- A robot's main socket sits on a 5 mm aluminium plate, which closes an opening in the rear of the cast base. This part keeps water out between plate and casting.
- Positions count from the centre of the socket, seen from behind.
- Plate: 56 mm to each side, 61 mm down, 62 mm up, with 6 mm corners.
- Opening in the casting: 45 mm to each side, 50 mm up and down, with 12 mm corners.
- Six M4 screws in blind threads in the casting, 50.5 mm to each side, at 55 mm down, 0 and 56 mm up.
- Plate and casting end up 0.8 mm apart.
- Heavy cables hang on the socket and are plugged in and out, so the plate must not work loose.
- 400 a year; IP67; 0 to 45 °C.

Cables tug at this plate, so the joint must hardly give. Sponge alone would let the plate rock and the screws lose their grip. So each screw passes through a steel ring, 7 mm outside, 4.5 mm inside and 0.8 mm thick, which lies in a 7.2 mm hole in the frame. The rings set the gap and let the screws clamp on metal. Six are ordered with each frame. The frame is closed-cell sponge rubber, 1.5 mm thick, and is squeezed by nearly half.

Solid NBR sheet, 1 mm thick, would have to be squeezed by a fifth to reach the same gap, and the screws cannot squeeze it that far. A land 11 mm wide and 1 mm thick has hardly any room to bulge, so rubber of 60 Shore A takes about 22 MPa for a fifth, or 100 kN over the frame's 4620 mm². Six M4 screws give about 18 kN, which squeezes it by some 4 % on average. It is pressed least midway along the top and bottom, where the screws are 101 mm apart and the plate bows, so a solid frame could not be relied on for IP67.

The sponge takes about 0.2 MPa, or 0.9 kN in all. On the 12 mm land at the top that is 2.4 N per millimetre. The strip of plate above the socket's cut-out is about 20 mm high and 5 mm thick, and over the 101 mm between screws it bows by about 0.2 mm. The strip below does much the same. That opens the gap to 1 mm, where the sponge is still squeezed by a third.

The gasket is a frame with the plate's outline and the casting's opening. That gives a land 11 mm wide at the sides and bottom and 12 mm at the top. Each 7.2 mm hole lies near the middle of the land, with at least 1.9 mm of rubber on either side. Water that creeps in under a screw's head ends in a blind thread, and has to pass the rubber on the inner side before it reaches the opening.

The opening's 12 mm corners leave more rubber beside the corner screws. The screws, through their rings, also locate the frame during assembly. A knife plotter cuts the frame flat from sheet, because many sponge rubbers hold chlorine, which a laser would turn into acid fumes.

CAD program (CadQuery, mm):

```python
"""Connector gasket, drawn unsqueezed where it lies in the robot: z is up, and the socket's centre is at y = 0, z = 208.

The casting's face is at x = -100, and the plate lies on the -x side.
"""

import cadquery as cq


def grid(us, vs):
    return [(u, v) for u in us for v in vs]


def oblong(u0, u1, v0, v1, r):
    return (
        cq.Workplane("YZ", origin=(level, 0, 0))
        .moveTo((u0 + u1) / 2, (v0 + v1) / 2)
        .rect(u1 - u0, v1 - v0)
        .extrude(thickness)
        .edges("|X")
        .fillet(r)
    )


GASKET_T = 1.5  # sponge rubber
SPACER_D, SPACER_PLAY = 7, 0.2  # steel rings round the screws, as thick as the gap
BASE_REAR = -100
CONNECTOR_Z = 208
CONNECTOR_PLATE, CONNECTOR_WINDOW = (-56, 56, 147, 270, 6), (-45, 45, 158, 258, 12)
SCREWS = grid([-50.5, 50.5], [153, CONNECTOR_Z, 264])

level = BASE_REAR - GASKET_T
thickness = GASKET_T

spacer_holes = (
    cq.Workplane("YZ", origin=(level, 0, 0))
    .pushPoints(SCREWS)
    .circle((SPACER_D + SPACER_PLAY) / 2)
    .extrude(thickness)
)

plate = oblong(*CONNECTOR_PLATE).cut(oblong(*CONNECTOR_WINDOW)).cut(spacer_holes)

result = plate
```
